A child presses the side of a toy robot's head, and a push button on the circuit card inside must click. Your part links the two, once on each side of the head; the sides are mirror images.

x is measured from the head's middle plane, y backward from the button's front face. The button is 3.4 mm across, centred at x 19.7. It moves 0.3 mm backward and needs about 2 N.

The shell's outside is at x 35.5. It has a pocket from y -5.45 to 4.8, 5.6 mm high, centred 0.8 mm above the button. The pocket's floor is at x 33.3, with a ledge at x 34.1 behind y 3.45. A hole through the floor runs from y -3.5 to 0 over the full height, and the floor's inner face is at x 32.1.

The part goes in from outside, without tools, after the head is closed, and must not fall out. Make 100,000 a year.

The press is inward and the button moves backward, so the part is a rocker. Its rounded rear end rests on the ledge. When the raised front edge, 2.2 mm proud of the shell, is pushed in, the part tips into the deeper floor and its arm swings back on to the button. No pin is needed.

The arm goes through the hole to x 17, past the button, and rests 0.4 mm in front of it, so the button isn't held down. It has to move 0.7 mm at the button's far edge, x 18, which it meets first: about 2.4° of tilt. The arm is 2 mm thick and 5.4 mm high: 2 N x 16.2 mm = 32 N mm over 3.6 mm³ is 9 MPa, easy for ABS.

A sprung finger along the arm folds in as it passes the hole, then opens 0.5 mm behind the hole's edge. The shape is symmetrical about its middle plane, so the same moulding, turned over, fits the other side.

The part in build123d (millimetres):

```python
"""Button lever. x runs from the head's middle plane; y = 0 lies 22.3 mm behind the button's front face, and z = 0 is the lever's middle plane."""

import math
from build123d import *

DRAFT = 1.0
HEAD_W = 35.5
LEVER_Y = (-27.6, -17.6)
LEVER_H = 5.4
LEVER_GAP = 0.4
LEVER_DIP = 0.8
CARD_T = 1.6
CARD_Y = -17
CARD_BUTTON = (19.7, 4.5)


def outline(corners, inset=0.0, z=0.0):
    """A closed wire through corners (x, y) or (x, y, radius), moved in by inset."""
    points = [Vector(c[0], c[1], z) for c in corners]
    hand = math.copysign(1, sum(a.cross(b).Z for a, b in zip(points, points[1:] + points[:1])))
    arcs = []
    for k, (p, c) in enumerate(zip(points, corners)):
        a, b = (p - points[k - 1]).normalized(), (points[(k + 1) % len(points)] - p).normalized()
        turn = math.atan2(a.cross(b).Z, a.dot(b))
        p = p + Vector(-a.Y - b.Y, a.X + b.X) * (hand * inset / (1 + a.dot(b)))
        r = max(c[2] - inset * hand * math.copysign(1, turn), 0.1) if len(c) > 2 and c[2] else 0
        run = r * math.tan(abs(turn) / 2)
        arcs.append((p - a * run, p + (b - a).normalized() * r * (1 / math.cos(turn / 2) - 1), p + b * run) if r else (p, p))
    edges = []
    for arc, after in zip(arcs, arcs[1:] + arcs[:1]):
        edges += [Edge.make_three_point_arc(*arc)] if len(arc) == 3 else []
        edges.append(Edge.make_line(arc[-1], after[0]))
    return Wire(edges)


def lean(height, draft):
    return abs(height) * math.tan(math.radians(draft))


class Slab(BasePartObject):
    """An outline drawn both ways from a parting at height mid, with draft on both sides."""

    def __init__(self, corners, z0, z1, on=Plane.XY, draft=DRAFT, mid=0.0, inset=0.0, mode=Mode.ADD):
        solid = Solid.make_loft([outline(corners, inset + lean(z - mid, draft), z) for z in (z0, mid, z1)], True)
        super().__init__(solid.moved(on.location), mode=mode)


LEVER_FLOOR = HEAD_W - 1.4
LEVER_ARM, LEVER_BACK = CARD_Y - CARD_T / 2 - CARD_BUTTON[1] - LEVER_GAP, LEVER_FLOOR - LEVER_DIP - 1.2

(y0, y1), x, half, knob = LEVER_Y, LEVER_FLOOR + 0.05, LEVER_H / 2, HEAD_W + 2.2
tip, front, catch = CARD_BUTTON[0] - 2.7, LEVER_ARM - 2, LEVER_BACK - 0.1
finger = [(catch - 9, front), (catch - 6.5, front - 0.95), (catch, front - 1.6), (catch, front - 0.6), (catch - 6, front), (catch - 6, front + 0.4), (catch, front)]  # springs out behind the shell
with BuildPart() as lever:  # the left one, about its middle plane; turned over, it is the right one. Pressed in, it rocks on its round end and its arm swings back onto the card's button.
    Slab([(x, y0), (knob, y0, 0.6), (knob, y0 + 2.2, 0.6), (HEAD_W, y0 + 2.4), (HEAD_W, y1, 0.65), (x, y1, 0.65), (x, LEVER_ARM), (tip, LEVER_ARM), (tip, front), *finger, (x, front)], -half, half, draft=0.55)

result = lever.part
```
